- Fastens a splint's strap to itself under the forearm.
- The strap is loop-faced webbing, 20 mm wide. It turns round a ring on the thumb side and comes back over its own outside.
- Measured along the returning layer toward its free end, there is a straight of 28 mm under the arm, then a bend of about 34 mm radius through 70 degrees, then 46 mm that stands off as a grip.
- The strap carries up to about 40 N, of which the returning layer takes half.
- It is opened and closed several times a day, and must not scratch the arm.
- 40 a year.

The returning layer pulls with up to 20 N, and the tape has to hold that in shear. It starts at the straight under the arm and follows the bend, which gives about 70 mm of contact. On 20 mm of width that is 1,400 mm², or 0.014 MPa, so there is plenty left when the hooks wear.

The tape runs on to the strap's free end, about 115 mm in all. The end is then stiffer to grip, and it can be pressed down further along on a thinner arm.

It is bought hook tape, 1 mm thick and as wide as the strap, cut hot to length and sewn on. The hooks face the webbing and never the arm. On the 46 mm that stand off they are bare, so a finger or thumb that grips the end touches them, and they can catch a sleeve. Where that bothers, 20 mm of loop tape sewn over the last hooks keeps them off the fingers. The other 26 mm stay bare for a thinner arm, and can still catch a sleeve.

CAD program (build123d, mm):

```python
"""Forearm hook tape."""

import cmath
import functools
import math
from collections import namedtuple
from build123d import *

DRAFT = 0.06  # lean of the shells' flanks
WRIST_LIFT, WRIST_ROLL = 20, -5
Splint = namedtuple("Splint", "place fullness rows thumb_side far_side")  # rows: x, y0, y1, height; sides: trim line (x, z, corner radius)
FOREARM = Splint(
    Pos(0, 0, 35), 2.25,
    ((-18, -52, 49, 44), (5, -46, 44, 43), (28, -41.5, 40.5, 43), (55, -39, 39, 44), (90, -42, 42, 48),
     (130, -45, 45, 53), (170, -47, 47, 56), (210, -47, 47, 57), (250, -45, 45, 56)),
    ((3, 64, 0), (3, 39, 25), (-1, 26, 25), (-1, 0, 5), (184, 0, 25), (238, 47, 12), (238, 64, 0)),
    ((3, 64, 0), (3, 36, 15), (-11, 24, 10), (-11, 0, 5), (192, 0, 25), (238, 47, 12), (238, 64, 0)))
HAND = Splint(
    Pos(0, -7, 26) * Rot(Y=WRIST_LIFT) * Rot(X=WRIST_ROLL), 2.9,
    ((-110, -48, 46.5, 48.5), (-85, -49, 46.5, 47), (-60, -49, 47.5, 45.5), (-35, -48.5, 50, 45), (-15, -44, 52.5, 46), (4, -39, 54, 48)),
    ((-98, 56, 0), (-98, 0, 5), (-71, 0, 4), (-63, 22, 12), (-40, 22, 12), (-31, 0, 4), (-6, 0, 4), (-18, 31, 15), (-29, 39, 7), (-29, 56, 0)),
    ((-98, 56, 0), (-98, 44, 20), (-89, 3, 5), (-18, 3, 5), (-29, 33, 15), (-29, 56, 0)))
WEB_W, WEB_T, HOOK_T = 20, 1.2, 1.0
RING_WIRE = 2.5
RING_PITCH = 8
FOLD_R = (RING_WIRE + WEB_T) / 2
TAB_HEAD, TAB_REACH = 9, 13  # from the rivet to the tab's end, and to the ring
RIVET_CAP = 9
Strap = namedtuple("Strap", "shell place near swing far under tail", defaults=[None] * 3)
STRAPS = {
    "Forearm": Strap(FOREARM, Pos(152, 0, 0), -76, 10, (62, 84), ((15, 1, 33), (-13, 1, 33)), (64, 32)),
    "Wrist": Strap(FOREARM, Pos(42, 0, 0), -52, 20, (56, 84), ((22, 3, 19), (-22, 2, 19)), (50, 26)),
    "Hand": Strap(HAND, Pos(-30, 0, 0) * Rot(Z=9), -64, 10, (55, 84), ((43, 0, 9), (-35, -1, 8)), None),
    "Web": Strap(HAND, Pos(-87, 0, 0) * Rot(Y=12) * Rot(Z=-4), -65, 5),
}
WEB_LEAVE, WEB_BEND_R, WEB_END = 25, 4, (-60, 75)  # its angle to the ring; x and angle of its far rivet
WEB_PALM, WEB_EDGE = Pos(-72, 0, -11) * Rot(Y=26) * Rot(X=4), Pos(-64, 40, -3) * Rot(Y=-10) * Rot(X=18)
WEB_HOOK_AT, WEB_HOOK_L = 3, 55


def oval(half, high, fullness, angle):
    """A point of a superellipse, at an angle from its crown."""
    s, c = math.sin(math.radians(angle)), math.cos(math.radians(angle))
    r = (abs(s) ** fullness + abs(c) ** fullness) ** (-1 / fullness)
    return half * r * s, high * r * c


@functools.cache
def mould_of(fullness, rows, depth, skirt):
    sections = []
    for k, (x, y0, y1, high) in enumerate(rows):
        x += depth * ((k == len(rows) - 1) - (k == 0))
        crown = [oval((y1 - y0) / 2 - depth, high - depth, fullness, a) for a in range(-90, 91, 15)]
        low = skirt + depth
        points = [(crown[0][0], -low), *crown, (crown[-1][0], -low)]
        points = [Vector(x, (y0 + y1) / 2 + y * (1 - DRAFT * z / abs(crown[0][0])), z) for y, z in points]
        sections.append(Wire([Edge.make_spline(points, parameters=list(range(len(points)))), Edge.make_line(points[-1], points[0])]))
    return Solid.make_loft(sections)


@functools.cache
def skin_of(fullness, rows, depth):
    return max(mould_of(fullness, rows, depth, 10 - depth / 2).faces(), key=lambda f: f.area)


def strike(shell, start, way, depth=0):
    """Where a ray from inside meets a shell's face, and the normal there."""
    start, way = Vector(start), Vector(way).normalized()
    hits = skin_of(shell.fullness, shell.rows, depth).find_intersection_points(Axis(start, way))
    point, normal = max(hits, key=lambda h: (h[0] - start).dot(way))
    return point, normal * math.copysign(1, normal.dot(way))


def frame(origin, up, along=(1, 0, 0)):
    up = Vector(up).normalized()
    return Plane(origin, x_dir=Vector(along) - up * up.dot(Vector(along)), z_dir=up).location


def at(place, x=0, y=0, z=0):
    return (place * Pos(x, y, z)).position


def way(place, x=0, y=0, z=0):
    return at(place, x, y, z) - place.position


def fan(angle):
    return Vector(0, math.sin(math.radians(angle)), math.cos(math.radians(angle)))


def spot(shell, x, angle):
    """A place on a shell's outer face, with z along the normal."""
    return frame(*strike(shell, (x, 0, 0), fan(angle)))


def belt(circles):
    """The straights (from, to) of a band that runs round circles (centre, radius; positive turns left), as complex numbers."""
    runs = []
    for (a, ra), (b, rb) in zip(circles, circles[1:]):
        heading = cmath.rect(1, cmath.phase(b - a) - math.asin((rb - ra) / abs(b - a)))
        runs.append((a - 1j * ra * heading, b - 1j * rb * heading))
    return runs


def band(circles, thickness):
    """The side view of such a band."""
    runs, xy = belt(circles), lambda p: (p.real, p.imag)
    with BuildSketch() as side:
        with BuildLine():
            for off in (thickness / 2, -thickness / 2):
                edge = [(a + (n := 1j * off * (b - a) / abs(b - a)), b + n) for a, b in runs]
                for a, b in edge:
                    Line(xy(a), xy(b))
                for (a, b), (c, _) in zip(edge, edge[1:]):
                    TangentArc(xy(b), xy(c), tangent=xy(b - a))
            for p, q in (runs[0], runs[-1][::-1]):
                n = 0.5j * thickness * (q - p) / abs(q - p)
                Line(xy(p + n), xy(p - n))
        make_face()
    return side.sketch


Ribbon = namedtuple("Ribbon", "start bends run_out")
Bend = namedtuple("Bend", "run angle radius skew")  # a straight, then a turn toward +z about a line that lies skew to the square


def past(place, bend, share=1):
    """The place on a ribbon's middle line, so far through its next bend."""
    turn, radius = bend.angle * share, math.copysign(bend.radius, bend.angle)
    drift = -math.radians(turn) * radius * math.tan(math.radians(bend.skew))
    return place * Pos(bend.run, 0, 0) * Rot(Z=bend.skew) * Pos(0, drift, radius) * Rot(Y=-turn) * Pos(0, 0, -radius) * Rot(Z=-bend.skew)


def onto(place, face, radius):
    """The bend that takes a ribbon from a place onto a plane face."""
    point, normal = at(place.inverse() * face), way(place.inverse() * face, z=1)
    turn, skew = math.acos(normal.Z), math.atan(normal.Y / normal.X)
    return Bend(point.dot(normal) / normal.X - radius * math.tan(turn / 2) / math.cos(skew), -math.copysign(math.degrees(turn), normal.X), radius, math.degrees(skew))


def make_ribbon(ribbon, width, thickness):
    def section(place, skew=0):
        return Wire.make_rect(thickness, width / math.cos(math.radians(skew)), Plane(place * Rot(Z=skew) * Rot(Y=90)))

    place, last = ribbon.start, section(ribbon.start)
    with BuildPart() as wound:
        for bend in ribbon.bends:
            turn = [section(past(place, bend, k / 8), bend.skew) for k in range(9)]
            add([Solid.make_loft([last, turn[0]], ruled=True), Solid.make_loft(turn)])
            place, last = past(place, bend), turn[-1]
        add(Solid.make_loft([last, section(place * Pos(ribbon.run_out, 0, 0))], ruled=True))
    return wound.part


def across(place):
    """A band's own frame in a section across the limb: x to the far side, y up."""
    return place * Plane.YZ.location


def touch(shell, place, angle, depth=0):
    """Where a band in a section touches a shell: the point, the normal, and the shell's slope across the band."""
    point, normal = strike(shell, place.position, way(place, *fan(angle)), depth)
    local = across(place).inverse()
    p, n = at(local, *point), way(local, *normal)
    return complex(p.X, p.Y), complex(n.X, n.Y) / math.hypot(n.X, n.Y), abs(n.Z)


def hugging(tangents, flat):
    """The arcs that join tangents (point, normal) in turn, clockwise, and leave a straight at each."""
    arcs = []
    for (p, n), (q, m) in zip(tangents, tangents[1:]):
        turn = cmath.phase(n / m)
        first = ((q - p) / m).real / math.sin(turn)
        corner = p - 1j * n * first
        reach = min(first, abs(q - corner)) - flat
        radius = reach / math.tan(turn / 2)
        arcs.append((corner + 1j * n * reach - n * radius, -radius))
    return arcs


Lacing = namedtuple("Lacing", "tab ring end strap hook")


@functools.cache
def lacing(name):
    """A strap's parts in its section: places of the tab's rivet, the ring and the far rivet, and the paths of webbing and hook tape."""
    s = STRAPS[name]
    seat = lambda p, n, slope, give=WEB_T / 3: (p + n * max(0, slope * WEB_W / 2 - give), n)
    place = lambda p, n, along: frame((p.real, p.imag, 0), (n.real, n.imag, 0), (along.real, along.imag, 0))
    tab, out = seat(*touch(s.shell, s.place, s.near), WEB_T / 8)
    bar = tab + out * complex(FOLD_R + WEB_T / 2, TAB_REACH)
    hang = 1j * out * cmath.rect(1, math.radians(s.swing))
    fold = bar + hang * RING_PITCH
    near = place(tab, out, 1j * out), place((bar + fold) / 2, -1j * hang, hang)
    if not s.under:
        return Lacing(*near, *slant_lacing(near[1]))
    flanks = [touch(s.shell, s.place, a) for a in s.far]
    (end, up), rim = [seat(p, n, max(slope for _, _, slope in flanks)) for p, n, _ in flanks]
    flank = hugging([(p + n * WEB_T / 2, n) for p, n in ((end, up), rim)], RIVET_CAP / 2)
    under = [(complex(y, z), -r) for y, z, r in s.under]
    back = lambda gap: [(c, gap - r) for c, r in under[::-1]]
    strap = [(end + up * complex(WEB_T / 2, TAB_HEAD), 0), *flank, *under, (fold, FOLD_R)]
    outer = back(WEB_T + HOOK_T)
    outer, tail = (outer, complex(*s.tail)) if s.tail else (outer[:1], belt(outer)[0][1])
    runs = belt([(fold, FOLD_R), *outer, (tail, 0)])
    inward = lambda p, run: p + 0.5j * (WEB_T + HOOK_T) * (run[1] - run[0]) / abs(run[1] - run[0])
    hook = [(inward(runs[1][0], runs[1]), 0), *back((WEB_T + HOOK_T) / 2)[1:len(outer)], (inward(tail, runs[-1]), 0)]
    return Lacing(*near, place(end, up, -1j * up), strap + outer + [(tail, 0)], hook)


def slant_lacing(ring):
    """The web strap's far rivet, and its webbing and hook tape as ribbons."""
    local, layer = strap_frame("Web").inverse(), WEB_T + HOOK_T
    palm_face, flank = local * WEB_PALM, local * spot(HAND, *WEB_END) * Pos(0, 0, WEB_T / 2) * Rot(X=180)
    places, bends = [ring * Pos(RING_PITCH / 2, 0, 0) * Rot(X=180) * Rot(Y=-WEB_LEAVE) * Pos(0, 0, FOLD_R)], []
    for face in (palm_face, local * WEB_EDGE, flank):
        bends.append(onto(places[-1], face, WEB_BEND_R))
        places.append(past(places[-1], bends[-1]))
    reach = at(places[-1].inverse() * flank).X
    runs = [bend.run for bend in bends] + [reach + TAB_HEAD]
    fold = Bend(runs[0], -180, FOLD_R, 0)
    folded = past(places[0] * Rot(Z=180), fold._replace(run=0))
    back = onto(folded, palm_face * Pos(0, 0, -layer) * Rot(X=180), WEB_BEND_R + layer)
    hook = places[1] * Pos(WEB_HOOK_AT, 0, -layer / 2)
    strap = Ribbon(places[-1] * Pos(runs[-1], 0, 0) * Rot(Z=180), [bend._replace(run=run) for bend, run in zip(bends, runs[1:])][::-1] + [fold, back],
                   at(past(folded, back).inverse() * hook, WEB_HOOK_L).X)
    return places[-1] * Pos(reach, 0, WEB_T / 2) * Rot(Y=180), strap, Ribbon(hook, [], WEB_HOOK_L)


def strap_frame(name):
    return across(STRAPS[name].place)


def make_webbing(path, thickness):
    """A band of a strap's width along a path in its section, or along a ribbon."""
    if isinstance(path, Ribbon):
        return make_ribbon(path, WEB_W, thickness)
    with BuildPart() as webbing:
        extrude(band(path, thickness), WEB_W / 2, both=True)
    return webbing.part


name = "Forearm"

result = make_webbing(lacing(name).hook, HOOK_T)
```
